On top of an 80 mm square aluminium column stands a robot's 12 kg camera head, and the part between them must locate it, 100 times a year. From the column's axis, four M8 bolts lie on a 108 mm square; each passes a spacer with an 11 mm spigot, 1.8 mm long, and reaches 11.9 mm below the cap's upper face, while a cable socket with a 28 mm body sits on the axis with M3 screws 21 mm to either side. A plastic shell rests on the upper face and leaves 140 mm of width inside, and a hard stop tips the head with 12 N m.

The load is light: 12 N m over a 108 mm square is about 55 N a bolt. Position matters more, since the four spigots decide where the head stands. I mill the cap from 6061 plate, so that seats and threads lie true to each other, and the alloy can be welded to the column.

Thickness follows from the M8 threads. The spigot seats take 2 mm, and 12 mm of plate leaves 10 mm of thread below them, which is 1.25 times the bolt's diameter. The bolts then end just inside the underside.

The plate is 130 mm square. That leaves about 5 mm of metal outside each 11 mm seat and keeps the plate clear of the shell. A 30 mm hole lets the socket's body through with 1 mm all round. The M3 threads for the socket are blind, 7 mm deep, and 4.5 mm from the hole.

CAD program (build123d, mm):

```python
"""Column cap."""

import math
from build123d import *

UP = (0, 0, 1)
DOWN = (0, 0, -1)
CUT = Mode.SUBTRACT


def grid(xs, ys, zs):
    return [(x, y, z) for x in xs for y in ys for z in zs]


def both(half, middle=0):
    return middle - half, middle + half


def shifted(points, way, by):
    return [tuple(Vector(p) + Vector(way) * by) for p in points]


PITCH = {2.5: 0.45, 3: 0.5, 4: 0.7, 5: 0.8, 6: 1, 8: 1.25}
CORE = {2.5: 2.05, 3: 2.5, 4: 3.3, 5: 4.2, 6: 5, 8: 6.8}
DRILL_POINT = 140
CAP_PLATE = 130
CAP_T = 12
CAP_PORT = 30
BASE_SCREWS = grid(both(54), both(54), [0])
SPIGOT_D = 11
SPIGOT_SINK = 2
CONNECTOR_THREAD = 7
SOCKET_SCREWS = grid([0], both(21), [0])


def seats(points, way, lift=0):
    """A place on each point whose z points the given way."""
    return [Plane(p, z_dir=way).location for p in shifted(points, way, lift)]


def outline(points, radius=0, plane=Plane.XY):
    with BuildSketch(plane) as sketch:
        Polygon(*points, align=None)
        if radius:
            fillet(sketch.vertices(), radius)
    return sketch.sketch


def rectangle(w, h, r=0, at=(0, 0, 0)):
    with BuildSketch(Plane.XY.offset(at[2])) as sketch, Locations(at[:2]):
        RectangleRounded(w, h, r) if r else Rectangle(w, h)
    return sketch.sketch


def half_section(profile):
    """(radius, z) points as a face to revolve about z."""
    return outline(profile, plane=Plane.XZ)


def bosses(points, way, d, height, mode=Mode.ADD):
    add([place * Solid.make_cylinder(d / 2, height) for place in seats(points, way)], mode=mode)


def disc(d, z0, z1, mode=Mode.ADD):
    bosses([(0, 0, z0)], UP, d, z1 - z0, mode)


def holes(points, way, d, depth):
    """Plain holes into a face that looks the given way."""
    bosses(shifted(points, way, -depth), way, d, depth, CUT)


def turned_holes(points, way, profile):
    tool = Solid.revolve(half_section(profile).face(), 360, Axis.Z)
    add([place * tool for place in seats(points, way)], mode=CUT)


def drill_point(d):
    return d / 2 / math.tan(math.radians(DRILL_POINT / 2))


def blind_threads(points, way, m, depth):
    """Tapped to depth, drilled three pitches deeper."""
    r, floor = CORE[m] / 2, -depth - 3 * PITCH[m]
    turned_holes(points, way, [(0, 0), (m / 2, 0), (m / 2, -depth), (r, -depth), (r, floor), (0, floor - drill_point(CORE[m]))])


with BuildPart() as part:
    extrude(rectangle(CAP_PLATE, CAP_PLATE, 12), CAP_T)
    holes(BASE_SCREWS, DOWN, 8, CAP_T)
    holes(shifted(BASE_SCREWS, UP, CAP_T), UP, SPIGOT_D, SPIGOT_SINK)
    disc(CAP_PORT, 0, CAP_T, CUT)
    blind_threads(shifted(SOCKET_SCREWS, UP, CAP_T), UP, 3, CONNECTOR_THREAD)

result = part.part
```
